Design the plate under a robot's lift carriage. It carries two gearmotors and takes the lift force. Datum: column axis; y points away from the bed; mm.

- Carriage, above: M5 at (±43, -112), (±11, -135), (±48, 3.5), (±20, -41); 5 mm dowels (±11, -114).
- Ball-nut posts, 8 mm spigots: (-56.4, 20.5), (56.4, -20.5); 670 N together, 890 peak.
- Passing through: turning hub 62 at the datum; guide shafts 16 at (±30, -124) on 8 mm rails towards -y.
- Turn motor: 46 mm cup at (0, -76.4), M4 at ±36, ±12; 4 mm belt travel in y, pulled from the -y edge.
- Reach motor: 40 mm, at (21.9, 81.6), mount below, M4 at ±33, ±12 turned -15 degrees; 4 mm travel along 75 degrees against a 5 mm pin at (-3.1, 86.8).
- Sensor: M3 (39.8, 23), peg (35.9, 20.8). Socket: M3 on a y 68 face, x -24.
- Below: turn pulley 101 mm at the datum, turning 1 mm under the plate, so no screw head may stand out there; 28 mm stop collars on the guide shafts, on which the plate lands at the bottom of the lift.
- Passed by the lift: home sensor on the bed, face at x 51, y -120 to -114, which must see the plate's edge within 2 mm; cable chain's foot, face at x -55 up to y -100, then sloping to x -65 from y -62 to -34.

Bed walls: inner faces x ±55 below y -120. 150 yearly.

One flat plate can hold everything, so I mill it from 12 mm 6061. Bores, dowel holes and post holes come from one side in one set-up, because the ball nut's place on the column axis depends on them.

The lift force enters at the two posts. Carriage screws lie only 19 and 25 mm away, so each post's 445 N peak makes up to about 11 N m. On a 30 mm strip of plate that is roughly 15 MPa.

The openings follow the movements. The turn motor's 46 mm cup gets a 52 mm hole, and its screws get slots along y. The reach motor gets a 41 mm slot along 75 degrees. The hub passes a 70 mm hole with 4 mm all round. The guide holes open towards the bed by 10 mm slots, 1 mm clear of each side of the rails.

A 4.5 mm hole runs in from the edge, within the plate's thickness, for the screw that pulls the turn belt tight. At y -143 the plate is 100 mm wide and clears the bed walls by 5 mm. The tighter places are higher up: the home sensor reads the +x edge from 1 mm away, and the -x edge passes the chain's foot with about 1.9 mm.

The model, in build123d:

```python
"""Carriage plate."""

import math
from typing import NamedTuple
from build123d import *

PITCH = {3: 0.5, 4: 0.7, 5: 0.8, 6: 1.0}  # ISO metric coarse
CLEARANCE = {3: 3.4, 4: 4.5, 5: 5.5, 6: 6.6}  # ISO 273 medium
COUNTERBORE = {4: 8, 5: 10, 6: 11}
GRIP = 0.02
DRILL_POINT = 0.3  # of a 118 degree drill, times its diameter
BELT_PITCH = 5
AXIS_BELT = 20
BELT_PLAY = 0.5
B6802 = (15, 24, 5)
UP, DOWN = (0, 0, 1), (0, 0, -1)


def polar(radius, angle):
    return radius * math.cos(math.radians(angle)), radius * math.sin(math.radians(angle))


def circle_of(diameter, count, start=0):
    return [polar(diameter / 2, start + 360 * k / count) for k in range(count)]


def both_sides(*spots):
    return [(side * x, y) for x, y in spots for side in (-1, 1)]


def corners(x, y):
    return both_sides((x, -y), (x, y))


def level(spots, z):
    return [(x, y, z) for x, y in spots]


class Holes(NamedTuple):
    """Like holes: they start at the spots and run along the way."""
    name: str
    kind: str  # drill, ream or tap
    d: float
    spots: list
    way: tuple
    depth: float
    through: bool = False
    head: float = 0  # counterbore or countersink
    sink: float = 0  # depth of the counterbore
    fine: float = 0  # pitch of a fine thread

    @property
    def pitch(self):
        return self.fine or PITCH.get(self.d, 0)

    @property
    def pilot(self):
        return round({"tap": self.d - self.pitch, "ream": self.d - 0.1, "drill": self.d}[self.kind], 1)

    @property
    def pilot_depth(self):
        return self.depth + {"tap": 2 * self.pitch, "ream": 1, "drill": 0}[self.kind]

    def seats(self, lift=0):
        """Where a screw's head bears, or a pin's end lies, in each hole."""
        way = Vector(self.way)
        return [Plane(Vector(spot) + way * (self.sink - lift), z_dir=-way).location for spot in self.spots]


def tapped(name, thread, spots, way, depth, through=False, fine=0):
    return Holes(name, "tap", thread, spots, way, depth, through, fine=fine)


def reamed(name, d, spots, way, depth, through=False):
    return Holes(name, "ream", d, spots, way, depth, through)


def cleared(name, thread, spots, way, depth, sink=0):
    return Holes(name, "drill", CLEARANCE[thread], spots, way, depth, True, COUNTERBORE[thread] if sink else 0, sink)


def cut_holes(*sets):
    """Cuts the holes into the part that is being built."""
    for holes in sets:
        r, top = holes.d / 2, 1 if holes.through else 0
        if holes.sink:
            section = [(holes.head / 2, top), (holes.head / 2, -holes.sink), (r, -holes.sink)]
        elif holes.head:
            section = [(holes.head / 2, top), (holes.head / 2, 0), (r, r - holes.head / 2)]
        else:
            section = [(r, top)]
        if holes.through:
            section += [(r, -holes.depth - 1), (0, -holes.depth - 1)]
        else:
            section += [(r, -holes.depth)] + [(holes.pilot / 2, -holes.depth), (holes.pilot / 2, -holes.pilot_depth)] * (holes.kind != "drill")
            section += [(0, -holes.pilot_depth - DRILL_POINT * holes.pilot)]
        tool = Solid.revolve(Face(Wire.make_polygon([(x, 0, z) for x, z in [(0, top), *section]])), 360, Axis.Z)
        add([tool.moved(seat) for seat in holes.seats(holes.sink)], mode=Mode.SUBTRACT)


def outline(points, plane=Plane.XY):
    """A flat shape through (x, y) or (x, y, corner radius)."""
    with BuildSketch(plane) as shape:
        with BuildLine():
            Polyline(*[p[:2] for p in points], close=True)
        make_face()
        for x, y, *radius in points:
            if radius:
                fillet(shape.vertices().sort_by_distance((x, y, 0))[0], radius[0])
    return shape.sketch


def bore(d, z0, z1, spots=((0, 0),), lead=0):
    """Cuts round seats from z0 to z1, with a lead-in at z0."""
    way = math.copysign(1, z1 - z0)
    section = [(0, z0), (d / 2 + lead, z0)] + [(d / 2, z0 + way * lead)] * bool(lead) + [(d / 2, z1), (0, z1)]
    tool = Solid.revolve(Face(Wire.make_polygon([(x, 0, z) for x, z in section])), 360, Axis.Z)
    add([tool.moved(Pos(*spot)) for spot in spots], mode=Mode.SUBTRACT)


def pitch_radius(teeth):
    return teeth * BELT_PITCH / (2 * math.pi)


def belt_centres(belt, big, small):
    """The distance between two pulleys that a belt of so many teeth gives."""
    centres, step = belt * BELT_PITCH / 3, pitch_radius(big) - pitch_radius(small)
    for _ in range(20):
        lean = math.asin(step / centres)
        centres = ((belt - (big + small) / 2) * BELT_PITCH / 2 - step * lean) / math.cos(lean)
    return round(centres, 1)


AXIS_HEIGHT = 165  # column axis over the bed's back
BED_WALL = 10
GUIDE_X, GUIDE_Y = 30, -124
GUIDES = both_sides((GUIDE_X, GUIDE_Y))
RAIL_NECK = 8
RAIL_SEAT = (20, 0.5)
RAIL_FLOOR = BED_WALL - RAIL_SEAT[1] - AXIS_HEIGHT
RAIL_HEIGHT, RAIL_SLOT = GUIDE_Y - RAIL_FLOOR, RAIL_NECK + 2
SENSOR_HOLE_AT = 11
SENSOR_PEG_AT = 4.5
CARRIAGE_Z = -422
SLIDE_Y = (-143, -105)
LUG_Y = (-3.5, 10.5)
SADDLE_SCREWS = both_sides((48, sum(LUG_Y) / 2), (20, -41))
GUIDE_CLEAR = 20
DRIVE_TEETH, AXIS_TEETH, TURN_BELT_TEETH, REACH_BELT_TEETH = 26, 64, 78, 81
REACH_MOTOR_ANGLE = 75
TURN_CENTRES = belt_centres(TURN_BELT_TEETH, AXIS_TEETH, DRIVE_TEETH)
REACH_CENTRES = belt_centres(REACH_BELT_TEETH, AXIS_TEETH, DRIVE_TEETH)
TURN_MOTOR_AT, REACH_MOTOR_AT = (0, -TURN_CENTRES), polar(REACH_CENTRES, REACH_MOTOR_ANGLE)
PLATE_SCREWS, PLATE_DOWELS = both_sides((43, -112), (11, -135)) + SADDLE_SCREWS, both_sides((11, -114))
PLATE_THICK, PLATE_BORE, PLATE_LEDGE = 12, 70, 68
PLATE_Z = CARRIAGE_Z - PLATE_THICK
PLATE_OUTLINE = [(-50, SLIDE_Y[0], 3), (50, SLIDE_Y[0], 3), (50, -60, 20), (70, -10, 20), (66, 98, 8), (19, 111, 20), (-17, 111, 3), (-17, PLATE_LEDGE, 3.5),
                 (-44, PLATE_LEDGE, 3), (-67, 24, 20), (-63, -40, 20), (-50, -70, 20)]
GEARMOTOR_D = 40
GEARMOTOR_PILOT = (26, 2)
TURN_BELT_Z, REACH_BELT_Z, AXIS_FACE = -445.5, -467.5, AXIS_BELT + 2 * BELT_PLAY
DRIVE_RIM = (45, 1.5)
DRIVE_COLLAR = (17.5, 1)
MOUNT_SIZE, MOUNT_RECESS, MOUNT_TRAVEL = (76, 46), GEARMOTOR_D + 1, 4
MOUNT_WEB = B6802[2] + 0.5 + GEARMOTOR_PILOT[1]  # it holds a bearing that shares the belt's pull with the gearhead
MOUNT_OVER_BELT = AXIS_FACE / 2 + DRIVE_RIM[1] + DRIVE_COLLAR[1]
TURN_MOUNT_SPOTS = corners(36, 12)
REACH_MOUNT_SPOTS = corners(33, 12)
TURN_MOUNT_AT = Pos(*TURN_MOTOR_AT, TURN_BELT_Z + MOUNT_OVER_BELT)
REACH_MOUNT_AT = Pos(*REACH_MOTOR_AT, REACH_BELT_Z + MOUNT_OVER_BELT) * Rot(0, 0, REACH_MOTOR_ANGLE - 90)
TURN_MOUNT_SCREWS = [(TURN_MOTOR_AT[0] + x, TURN_MOTOR_AT[1] + y) for x, y in TURN_MOUNT_SPOTS]
TURN_MOUNT_ROOM = MOUNT_SIZE[1] + MOUNT_TRAVEL + 2
PLATE_PULL_HOLE = cleared("pull screw", 4, [(0, SLIDE_Y[0], TURN_MOUNT_AT.position.Z + MOUNT_WEB / 2 - PLATE_Z)], (0, 1, 0), -SLIDE_Y[0] - TURN_CENTRES - TURN_MOUNT_ROOM / 2)
TENSION_PIN_AT = (-25.5, -1.5)
TENSION_PIN_D = 5
NUT_POSTS = circle_of(120, 2, 160)
NUT_POST_SPIGOT = 8
TURN_HUB_D, TURN_SENSOR_ANGLE, SENSOR_GAP = 62, 30, 4  # the gap is to the hub; the head of an M3 screw is the flag, 1 from the sensor
TURN_SENSOR_SCREW, TURN_SENSOR_PEG = (polar(TURN_HUB_D / 2 + SENSOR_GAP + SENSOR_HOLE_AT - back, TURN_SENSOR_ANGLE) for back in (0, SENSOR_PEG_AT))
SOCKET_X = -36
SOCKET_EAR = 12


def on_reach_mount(spots):
    return [tuple((REACH_MOUNT_AT * Pos(*spot)).position)[:2] for spot in spots]


PLATE_SCREW_HOLES = cleared("carriage screws", 5, level(PLATE_SCREWS, 0), UP, PLATE_THICK, 5.5)
PLATE_PIN_HOLE = reamed("tension pin", TENSION_PIN_D - GRIP, level(on_reach_mount([TENSION_PIN_AT]), 0), UP, PLATE_THICK, True)
PLATE_UPPER_HOLES = [reamed("carriage dowels", 5 + GRIP, level(PLATE_DOWELS, 0), UP, PLATE_THICK, True),
                     reamed("nut posts", NUT_POST_SPIGOT + GRIP / 2, level(NUT_POSTS, 0), UP, PLATE_THICK, True)]
PLATE_LOWER_HOLES = [PLATE_SCREW_HOLES, PLATE_PIN_HOLE, tapped("reach mount screws", 4, level(on_reach_mount(REACH_MOUNT_SPOTS), 0), UP, PLATE_THICK, True)]
PLATE_SENSOR_HOLES = [tapped("sensor screw", 3, [(*TURN_SENSOR_SCREW, PLATE_THICK)], DOWN, 7), Holes("sensor peg", "drill", 2.5, [(*TURN_SENSOR_PEG, PLATE_THICK)], DOWN, 3)]
PLATE_SOCKET_HOLE = tapped("socket screw", 3, [(SOCKET_X + SOCKET_EAR, PLATE_LEDGE, PLATE_THICK / 2)], (0, -1, 0), 7)


def cut_rail_slot(length, spots=((0, 0),)):
    """Opens a guide shaft's passage towards the bed."""
    with Locations(*spots):
        Box(RAIL_SLOT, RAIL_HEIGHT, length, align=(Align.CENTER, Align.MAX, Align.MIN), mode=Mode.SUBTRACT)


def mount_slots(spots):
    with BuildSketch() as slots:
        with Locations(*spots):
            SlotCenterToCenter(MOUNT_TRAVEL, CLEARANCE[4], rotation=90)
    return slots.sketch


with BuildPart() as plate:
    extrude(outline(PLATE_OUTLINE), PLATE_THICK, dir=UP)
    bore(PLATE_BORE, 0, PLATE_THICK)
    bore(TURN_MOUNT_ROOM, 0, PLATE_THICK, [TURN_MOTOR_AT])
    with BuildSketch():
        with Locations(REACH_MOTOR_AT):
            SlotCenterToCenter(MOUNT_TRAVEL, MOUNT_RECESS, rotation=REACH_MOTOR_ANGLE)
    extrude(amount=PLATE_THICK, mode=Mode.SUBTRACT)
    bore(GUIDE_CLEAR - 2, 0, PLATE_THICK, GUIDES)
    cut_rail_slot(PLATE_THICK, GUIDES)
    extrude(mount_slots(TURN_MOUNT_SCREWS), PLATE_THICK, mode=Mode.SUBTRACT)
    cut_holes(*PLATE_UPPER_HOLES, *PLATE_LOWER_HOLES, *PLATE_SENSOR_HOLES, PLATE_SOCKET_HOLE, PLATE_PULL_HOLE)

result = plate.part
```
